In a toy spider, a turning eccentric has to flap four legs through this lever. Datum: the pivot's centre, x toward the tail, y up, in mm.

- Pivot: a fixed steel pin, 1 mm, shared with a second lever. Each has 4.0 of its length, equally to both sides of the lever's middle.
- Eccentric: 4 across, turning 0.5 off centre about (15.4, −3), up to 11 turns a second. It lifts the lever from below. Along the pin there is room for a tail 1.3 thick.
- Legs: a ball 3.2 across at (−8.4, 1.5), to be pressed down by about 0.55. The legs' weight pushes back with 0.12 N and keeps the lever on the eccentric.
- A child may hold the legs while the motor runs on. Nothing may break or stall.
- Greased. The lever goes in from above, so the ball lies under it.
- 400,000 a year.

The held leg decides the material. The eccentric still lifts the tail by 1 mm, so the lever has to be the spring. PA6 bends often without cracking and runs well on steel.

The tail is 1.1 mm thick and tapers from 2 mm deep to 1. Taken at its full 2 mm depth it needs about 3 × 2,500 × 0.73 / 15.4³ = 1.5 N for that 1 mm, which is 2.8 N at the ball.

In normal running the 1 mm lift turns the lever by 3.75 degrees, and the nose goes down 8.4 × tan 3.75° = 0.55 mm, as asked. The tail's underside is level in the lowest position and runs 1.4 mm past the eccentric's axis. The nose rises from the pivot and reaches over the ball with a flat pad 2.2 mm long.

The hub is 3.8 mm long, which keeps a thin lever upright on its pin. The bore is 1.05 mm.

The model, in OpenSCAD:

```openscad
// Rocker lever. About its pivot: x toward the tail, y up.

$fn = 96;

RUN = 0.05;  // play of the bore on its pin
END_PLAY = 0.2;  // the arms start this far inside the hub's outline
LEAD_IN = 0.3;  // chamfer at both ends of the bore
BAR_Z = 11.5;
ARM_Y = 2.2;
BALL_D = 3.2;
PIN_D = 1;
ECCENTRIC_D = 4;
THROW = 0.5;
AXLE_Y = 26;
WHEEL_D = 14;
AXLE = [AXLE_Y, WHEEL_D / 2];
PIVOT = [10.6, 10];
LEVER_THICK = 1.1;
LEVER_HUB_D = 3;
LEVER_HUB = 3.8;
LEVER_NOSE = 2.2;
LEVER_DEPTH = 1.3;
TAIL_DEPTH = [2, 1];
TAIL_PAST = 1.4;
TAIL_DROP = PIVOT[1] - (AXLE[1] - THROW + ECCENTRIC_D / 2);  // of its underside, which lies level with the legs down

nose = ARM_Y - PIVOT[0];
pad = BAR_Z + BALL_D / 2 - PIVOT[1];
reach = AXLE[0] - PIVOT[0] + TAIL_PAST;
tip = nose - LEVER_NOSE / 2;
heel = nose + LEVER_NOSE / 2;
half = LEVER_HUB_D / 2 - END_PLAY;
eps = 0.01;

module arms() {
    polygon([
        [0, -half], [0, half],
        [heel, pad + LEVER_DEPTH], [tip, pad + LEVER_DEPTH],
        [tip, pad], [heel, pad], [heel + pad / 3, 2 * pad / 3]
    ]);
    polygon([
        [0, -half], [reach / 2, -TAIL_DROP], [reach, -TAIL_DROP],
        [reach, TAIL_DEPTH[1] - TAIL_DROP], [0, TAIL_DEPTH[0] - half]
    ]);
}

// bore with its lead-ins
module bore() {
    r = (PIN_D + RUN) / 2;
    h = LEVER_HUB / 2;
    rotate_extrude()
        polygon([
            [0, -h - eps], [r + LEAD_IN + eps, -h - eps], [r, -h + LEAD_IN],
            [r, h - LEAD_IN], [r + LEAD_IN + eps, h + eps], [0, h + eps]
        ]);
}

difference() {
    union() {
        linear_extrude(LEVER_THICK, center = true) arms();
        cylinder(d = LEVER_HUB_D, h = LEVER_HUB, center = true);
    }
    bore();
}
```
